A 380 V magnet coil, cast in resin, needs two terminals that take control wires of 1.5 to 2.5 mm² under an M4 screw with a clamp plate 8.4 x 9 mm. From the coil's centre, the winding's side face lies 26 mm outward and the resin's side 46 mm; the winding's end, 1.4 mm thick in its sleeve, comes down 33.5 mm outward and 4 mm to the rear, the resin's rear face is 27 mm to the rear, and the screw stands 35 mm to the rear. The current is 0.1 A, with about 1.3 A at closing, the screw's torque must not loosen the part in the resin, and 24,000 are needed a year.

The current is small, so handling and the screw decide the size. Brass C260, 1.5 mm thick, solders well and folds without cracking. Nickel keeps the clamping face clean.

The strip is 8.6 mm wide, which leaves 3.2 mm of resin between it and the winding. Inside the resin, a 1.5 mm hole takes the winding's end for soldering. A 3 mm hole further back fills with resin and anchors the strip against pull.

Outside, the M4 thread runs through a drawn collar and is 2.7 mm long instead of 1.5 mm. Two ears are folded up beside the screw, 11 mm apart inside. They keep the wires under the clamp plate and stop the plate from turning.

The blank is pierced, collared and tapped in the die, and its ears are folded afterwards.

The model, in CadQuery:

```python
"""Coil tag.

x counts from the strip's middle, which lies 33.5 mm outward from the coil's centre;
y counts to the rear from the coil's centre, and z up from the strip's underside.
"""

import cadquery as cq

TAG_SCREW_Y = 35
LEAD_Y = 4
LEAD_D = 1.4
TERMINAL_T = 1.5
CLAMP_FLOOR = 8.6
CLAMP_LENGTH = 9.6
BEND_RADIUS = 1.2
EAR = 3  # straight part of an ear, above its bend
THREAD = 4
COLLAR_HEIGHT = 1.2


def clamp(x, y):
    """A screw clamp's floor about (x, y), with an ear on each side."""
    half = CLAMP_FLOOR / 2
    inner = half + BEND_RADIUS
    outer = inner + TERMINAL_T
    bend_top = TERMINAL_T + BEND_RADIUS
    tip = bend_top + EAR
    return (
        cq.Workplane("XZ", origin=(x, y + CLAMP_LENGTH / 2, 0))
        .moveTo(-outer, tip)
        .lineTo(-outer, bend_top)
        .tangentArcPoint((-half, 0), relative=False)
        .lineTo(half, 0)
        .tangentArcPoint((outer, bend_top), relative=False)
        .lineTo(outer, tip)
        .lineTo(inner, tip)
        .lineTo(inner, bend_top)
        .tangentArcPoint((half, TERMINAL_T), relative=False)
        .lineTo(-half, TERMINAL_T)
        .tangentArcPoint((-inner, bend_top), relative=False)
        .lineTo(-inner, tip)
        .close()
        .extrude(CLAMP_LENGTH)
        .edges("|X and >Z")
        .fillet(0.8)
    )


def coil_tag():
    """Lies in the resin, clear of the winding; one hole anchors it, the other takes the wire's end."""
    strip = (
        cq.Workplane("XY")
        .box(CLAMP_FLOOR, TAG_SCREW_Y, TERMINAL_T, centered=(True, False, False))
        .edges("|Z and <Y")
        .fillet(2)
    )
    collar = (
        cq.Workplane("XY", origin=(0, TAG_SCREW_Y, 0))
        .circle((THREAD + TERMINAL_T) / 2)
        .extrude(-COLLAR_HEIGHT)
    )
    top = cq.Workplane("XY", origin=(0, 0, TERMINAL_T))
    return (
        strip.union(clamp(0, TAG_SCREW_Y))
        .union(collar)
        .copyWorkplane(top)
        .pushPoints([(0, TAG_SCREW_Y)])
        .hole(THREAD)
        .copyWorkplane(top)
        .pushPoints([(0, 20)])
        .hole(3)
        .copyWorkplane(top)
        .pushPoints([(0, LEAD_Y)])
        .hole(LEAD_D + 0.1)
    )


result = coil_tag()
```
